Battery packs of up to 22 kg stand on flat sheet in a driverless vehicle and are strapped down from above. Something must keep their foot from sliding when the vehicle brakes at up to 2.2 m/s², which is a push of 48 N. At each place the sheet has two M5 threads, 70 mm apart, in a line 8 mm out from the pack's side. The packs' sides are square at the foot, and a pack must come free upward once its strap is off. The vehicles need 150 of these a year.

With only 48 N to hold, and a pack that must come free upward, a low bar along its foot is enough. It is laser-cut from 5 mm S235 and zinc plated, 100 x 16 mm with 3 mm corners.

The threads lie 8 mm from the pack, so a 16 mm width puts the bar's edge exactly against its side. The bar is symmetrical and can't be fitted the wrong way round. Two 5.5 mm holes take M5 button screws, whose heads stay about 3 mm clear of the pack.

At 5 mm high the bar bears on the square foot of the case and doesn't hinder lifting. The length leaves 15 mm beyond each hole. An angle would reach higher up the side, but it would need a bend and hold nothing more, since the strap already keeps the pack down.

The part in build123d (millimetres):

```python
"""Battery stop."""

import math
from build123d import *

CLEAR = {3: 3.4, 4: 4.5, 5: 5.5, 6: 6.6, 8: 9, 10: 11}
PLATE_T = 5
BATTERY_STOP = (100, 16)
STOP_HOLES = 70


def polar(r, angle):
    return r * math.cos(math.radians(angle)), r * math.sin(math.radians(angle))


def circle(pcd, count, start=0):
    """Points on a bolt circle."""
    return [polar(pcd / 2, start + 360 * k / count) for k in range(count)]


def pierce(*patterns):
    """Round holes as one sketch: (points, diameter) for each pattern."""
    with BuildSketch(mode=Mode.PRIVATE) as holes:
        for points, d in patterns:
            with Locations(*points):
                Circle(d / 2)
    return holes.sketch


with BuildPart() as bar:
    with BuildSketch():
        RectangleRounded(*BATTERY_STOP, 3)
        add(pierce((circle(STOP_HOLES, 2), CLEAR[5])), mode=Mode.SUBTRACT)
    extrude(amount=PLATE_T)

result = bar.part
```
